This is the wall of a 1.0 L electric kettle, from foot to lid seat; 100,000 a year. Heights count from the plane the kettle stands on. A separate floor, its flange 129.8 mm across, ends at 7 mm and has its wet face at 20 mm. A 10 mm spout tube enters with its axis 43 mm up, rising outward at 20°. Opposite, a handle bracket with a 19.5 mm flange is welded on at 105 mm and brings 1.3 N m. The lid's edge, 96.6 mm across, rests at 141.7 mm on a radius of 47.8 mm. Below it hang a sealing fin 92.2 mm across at 138.7 mm and a catch fin 91 mm across at 135 mm. The lid's underside is at 132.6 mm, and boiling needs 20 mm of room under it. The user must see the full level from inside. The water must touch no paint.

I draw the body from 0.6 mm 304 sheet, upside down, so its open end is the wide foot. The wall runs from 131 mm across at the foot to 102 mm at the neck in large curves and never narrows toward the open end, so the punch comes out. The foot's bore is 129.9 mm, 0.05 mm clear of the floor's flange all round, and its edge ends at 7 mm for one weld.

At the top the rim turns in to a 30° cone, which centres the lid. Below it a short throat, 91.8 mm across, bends the sealing fin by 0.2 mm. The throat ends in a lip of 90.4 mm, under which the catch fin springs out. The spout's hole is 10.1 mm and is pierced after drawing. The litre stands at 107 mm, where a line 0.5 mm deep is embossed inward. Paint goes on the outside only, with the throat masked.

The model, in CadQuery:

```python
"""Body."""

import math
import cadquery as cq

BODY_T = 0.6
FOOT_R, NECK_R, SEAM_Z = 65.25, 50.75, 7
RIM_Z, RIM_BEND, SEAT_SLOPE = 143.1, 1.5, 30  # the rim turns in to a conical seat for the lid
THROAT_R, THROAT_Z, MOUTH_R = 46.2, 137.9, 45.2  # a short throat with a lip, under which the lid's seal catches
SEAT_FALL = math.tan(math.radians(SEAT_SLOPE))
BODY_LINE = [(FOOT_R, SEAM_Z, 0), (FOOT_R, 47, 340), (NECK_R, 110.5, 210), (NECK_R, RIM_Z, RIM_BEND),
             (THROAT_R, RIM_Z - (NECK_R - THROAT_R) * SEAT_FALL, 1.2), (THROAT_R, THROAT_Z, 0.9), (MOUTH_R, THROAT_Z, 0)]
MAX_Z, MARK_R, MARK_DEPTH = 107, 1, 0.5  # the line embossed at 1.0 L, 25 under the lid
SPOUT_D = 10
SPOUT_ROOT = (-67, 44.3)  # where the first bend begins
SPOUT_RISES = (20, 82, 22)  # slope of root, neck and tip
SPOUT_RUNS = (7, 37.6, 2.5)  # their straight lengths


def rounded(line):
    """Points along the line with its corners rounded, each with its normal: start, three per arc, end."""
    points = [cq.Vector(x, z) for x, z, _ in line]
    ways = [(b - a).normalized() for a, b in zip(points, points[1:])]
    normals = [cq.Vector(-way.y, way.x) for way in ways]
    path = [(points[0], normals[0])]
    for i in range(1, len(line) - 1):
        u, v = ways[i - 1], ways[i]
        m, n = normals[i - 1], normals[i]
        r = line[i][2]
        run = r * math.tan(u.getAngle(v) / 2)
        bend = math.copysign(r, u.cross(v).z)
        middle = (m + n).normalized()
        start = points[i] - u * run
        path += [(start, m), (start + (m - middle) * bend, middle), (points[i] + v * run, n)]
    return path + [(points[-1], normals[-1])]


def drawn(line, t):
    """A round shell of sheet."""
    path = rounded(line)
    outer, inner = ([(p + n * (s * t / 2)).toTuple()[:2] for p, n in path] for s in (-1, 1))
    inner.reverse()
    section = cq.Workplane("XZ").moveTo(*inner[-1])
    for side in (outer, inner):
        section = section.lineTo(*side[0])
        for i in range(1, len(side) - 1, 3):
            section = section.lineTo(*side[i]).threePointArc(side[i + 1], side[i + 2])
        section = section.lineTo(*side[-1])
    return section.close().revolve(360, (0, 0, 0), (0, 1, 0))


def wall_r(z):
    """Radius of the middle of the body's wall, within the bend to the neck."""
    (_, foot_z, _), (_, neck_z, bend) = BODY_LINE[1:3]
    bend_top = neck_z + bend * math.tan(math.atan2(FOOT_R - NECK_R, neck_z - foot_z) / 2)
    return NECK_R + bend - math.sqrt(bend**2 - (bend_top - z) ** 2)


def marked(shell):
    """A straight punch dents the far wall inward at the full level."""
    punch = cq.Workplane("YZ", origin=(0, wall_r(MAX_Z) + BODY_T / 2 + MARK_R - MARK_DEPTH, MAX_Z))
    ridge = punch.circle(MARK_R + BODY_T).extrude(NECK_R / 2, both=True).intersect(
        cq.Workplane("XY", origin=(0, 0, MAX_Z)).circle(wall_r(MAX_Z)).extrude(2 * MARK_R, both=True)
    )
    return shell.union(ridge).cut(punch.circle(MARK_R).extrude(NECK_R / 2, both=True))


def spout_root():
    rise = math.radians(SPOUT_RISES[0])
    way = cq.Vector(-math.cos(rise), 0, math.sin(rise))
    start = cq.Vector(SPOUT_ROOT[0], 0, SPOUT_ROOT[1]) - way * SPOUT_RUNS[0]
    return cq.Plane(origin=start, xDir=(0, 1, 0), normal=way)


body = marked(drawn(BODY_LINE, BODY_T))
body = body.cut(cq.Workplane(spout_root()).circle(SPOUT_D / 2 + 0.05).extrude(SPOUT_D, both=True))

result = body
```
